Background: a reduction wheel hangs under the bearing plate of a servo, on the tail of a shaft that comes down through the plate.

Heights are from the wheel's underside.

1. The tail is a hexagon, 4.97 mm across flats with R0.6 corners, from 0 to 4.7. Its soft end will be staked to hold the wheel and may not stand below 0.
2. The driving pinion has 13 teeth, module 0.3, 20°, shift +0.4, reaching from -0.4 to 3.75, on a centre distance of 14.4 mm.
3. The plate has a round room 26.2 mm across and 4 mm high. Above it a 13 mm hole leads to a bearing whose underside is at 4.9. The cup of the driving pinion's upper bearing reaches over the wheel's rim, with its underside at 3.9.
4. Another wheel turns below, with its top at -0.4.
5. Torque is 3.1 N·m at stall; speed is up to 411 rpm, in grease.
6. 600 wheels are needed a year.

The wheel has little height and must grip a small hexagon. From the centre distance it gets 96 - 13 = 83 teeth, with a shift of -0.4 to suit the pinion. Its tips are 25.26 mm across, over 0.4 mm clear of the room's wall.

The toothed rim is 3.5 mm thick, 0.5 mm under the plate and 0.4 mm under the cup. An 8 mm hub rises through the 13 mm hole to 4.7 mm, just short of the bearing, so the hexagon is gripped over more than the rim's thickness. A 0.5 mm fillet joins hub and rim.

The hole is broached to 5 mm across flats, 0.03 mm over the tail. A countersink 6.6 mm across takes the staked metal inside the wheel, so nothing touches the wheel below.

It is turned, broached and hobbed from 16MnCr5, then case-hardened, as the module 0.3 teeth carry 3,100 / 12.45 = 250 N.

The part in build123d (millimetres):

```python
"""Second wheel."""

import math
from build123d import *

STAGES = [(0.3, 16, 81, 2), (0.3, 13, 83, 3.5), (0.6, 12, 36, 7), (0.8, 13, 32, 10.3)]
PRESSURE_ANGLE, SHIFT = 20, 0.4  # pinions are shifted out and wheels in
THINNING = 0.02  # each tooth is so much thinner, for backlash
WHEELS = [(m, z, -SHIFT) for m, _, z, _ in STAGES]
FACES = [stage[3] for stage in STAGES]
HEX_AF, HEX_R, HUB_D, HUB_L, STAKE_D = 5, 0.6, 8, 4.7, 6.6  # the second wheel's seat; its soft end is staked into a countersink
GEAR_FILLET = 0.5
UP = (Align.CENTER, Align.CENTER, Align.MIN)


def tip_d(gear):
    module, teeth, shift = gear
    return module * (teeth + 2 + 2 * shift)


def half_tooth(gear, radius, wider=0):
    """Half the angle of a tooth at that radius, in degrees."""
    module, teeth, shift = gear
    alpha = math.radians(PRESSURE_ANGLE)
    thickness = module * (math.pi / 2 + 2 * shift * math.tan(alpha)) - THINNING + wider
    roll = math.acos(min(1, module * teeth / 2 * math.cos(alpha) / radius))
    return math.degrees(thickness / (module * teeth) + math.tan(alpha) - alpha - math.tan(roll) + roll)


def polar(radius, angle):
    return radius * math.cos(math.radians(angle)), radius * math.sin(math.radians(angle))


def gear_outline(gear, turn=0):
    """The first tooth points along +x; turn moves it on by that share of a pitch."""
    module, teeth, shift = gear
    pitch, tip = 360 / teeth, tip_d(gear) / 2
    root = tip - 2.25 * module
    foot = max(module * teeth / 2 * math.cos(math.radians(PRESSURE_ANGLE)), root + 0.35 * module)
    radii = [foot + (tip - foot) * k / 4 for k in range(5)]
    with BuildLine() as tooth:
        rising = Spline([polar(r, -half_tooth(gear, r)) for r in radii])
        falling = Spline([polar(r, half_tooth(gear, r)) for r in reversed(radii)])
        ThreePointArc(rising @ 1, (tip, 0), falling @ 0)
        ThreePointArc(falling @ 1, polar(root, pitch / 2), polar(foot, pitch - half_tooth(gear, foot)))
    with BuildSketch() as outline:
        with BuildLine():
            add([edge.rotate(Axis.Z, (k + turn) * pitch) for k in range(teeth) for edge in tooth.edges()])
        make_face()
    return outline.sketch


def hexagon(across):
    with BuildSketch() as outline:
        RegularPolygon(across / 2, 6, major_radius=False)
        fillet(outline.vertices(), HEX_R)
    return outline.sketch


with BuildPart() as wheel:
    extrude(gear_outline(WHEELS[1]), FACES[1])
    Cylinder(HUB_D / 2, HUB_L, align=UP)
    fillet(wheel.edges().filter_by(GeomType.CIRCLE).sort_by_distance((0, 0, FACES[1]))[0], GEAR_FILLET)
    extrude(hexagon(HEX_AF), HUB_L, mode=Mode.SUBTRACT)
    Cone(STAKE_D / 2, 0, STAKE_D / 2, align=UP, mode=Mode.SUBTRACT)

result = wheel.part
```
